Two folding blades have to be carried on the motor of a small drone, turning at up to 11,000 rpm in either direction.

Datum: the motor bell's end face, on the shaft axis.
1. The shaft stands 5.5 mm out of the face, at just under 4 mm diameter, and centres the part.
2. The bell has two M3 threads, 12 mm apart. A cap 2 mm thick goes on the far side under the same two M3 × 14 screws.
3. Each blade weighs 4.5 g, with its centre of mass about 54 mm from the axis. Its root is 6 mm wide, 8 mm high and bored for a 3 mm pin, 12 mm long.
4. The pivots lie 19 mm from the axis, square to the shaft, 4 mm above the face.
5. The blades fold away from the motor. When open, each blade's heel, 2.8 mm wide and ending 5.2 mm behind its pivot, must meet a stop.
6. Needed: 120 a year.

At 11,000 rpm each blade pulls 0.0045 × 0.054 × 1,152² = about 320 N. Pressed pins would creep loose in printed plastic under that, so I mill it from 6061-T6 flat bar.

The body is a bar 46 mm long, 12.5 mm wide and 8 mm thick, with round ends. Each end is slotted 6.2 mm wide, which gives the blade root 0.2 mm of play and leaves two cheeks of 3.15 mm. Beside the pin bore a cheek has 15.8 mm² left, so its 160 N makes 10 MPa.

The pins are pressed into both cheeks. The bores are 2.98 mm, with a small chamfer at the mouth to start the pin. The blade turns on the pin, and nothing stands out at the sides.

The slot's floor lies 13.8 mm from the axis, exactly where the blade's heel arrives, so it is the stop for the open blade. A 4 mm bore centres the yoke on the shaft, and two 3.4 mm holes pass the screws.

The model, in CadQuery:

```python
"""Propeller yoke."""

import cadquery as cq

SIDES = LEFT, RIGHT = 1, -1
M3_CLEAR = 3.4
LEAD_IN = 0.3
PLAY = 0.2
SHAFT_D = 4
HUB_SCREWS = 12
YOKE = (12.5, 8)
PIVOT_R = 19
PIVOT_D = 3
PIVOT_PRESS = 0.02
FORK_FLOOR = 13.8
FORK_CORNER = 1.6
BLADE_ROOT = 6
FORK = BLADE_ROOT + PLAY


def both(x, y):
    return [(x, s * y) for s in SIDES]


yoke = (
    cq.Workplane("YZ", origin=(0, 0, YOKE[1] / 2))
    .slot2D(2 * PIVOT_R + YOKE[1], YOKE[1])
    .pushPoints([(PIVOT_R, 0), (-PIVOT_R, 0)])
    .circle((PIVOT_D - PIVOT_PRESS) / 2)
    .extrude(YOKE[0] / 2, both=True)
)
forks = (
    cq.Workplane("XY")
    .pushPoints(both(0, FORK_FLOOR + 10))
    .rect(FORK, 20)
    .extrude(YOKE[1])
    .edges("|Z")
    .fillet(FORK_CORNER)
)
screws = (
    cq.Workplane("XY")
    .pushPoints(both(0, HUB_SCREWS / 2))
    .circle(M3_CLEAR / 2)
    .extrude(YOKE[1])
)
shaft = cq.Workplane("XY").circle(SHAFT_D / 2).extrude(YOKE[1])
yoke = yoke.cut(forks).cut(screws).cut(shaft)

# outer rims of the pivot holes, then the lower rim of the shaft hole
yoke = (
    yoke.faces("<X or >X")
    .edges("%CIRCLE")
    .edges(cq.selectors.RadiusNthSelector(0))
    .chamfer(LEAD_IN)
)
yoke = (
    yoke.faces("<Z")
    .edges("%CIRCLE")
    .edges(cq.selectors.RadiusNthSelector(-1))
    .chamfer(LEAD_IN)
)

result = yoke
```
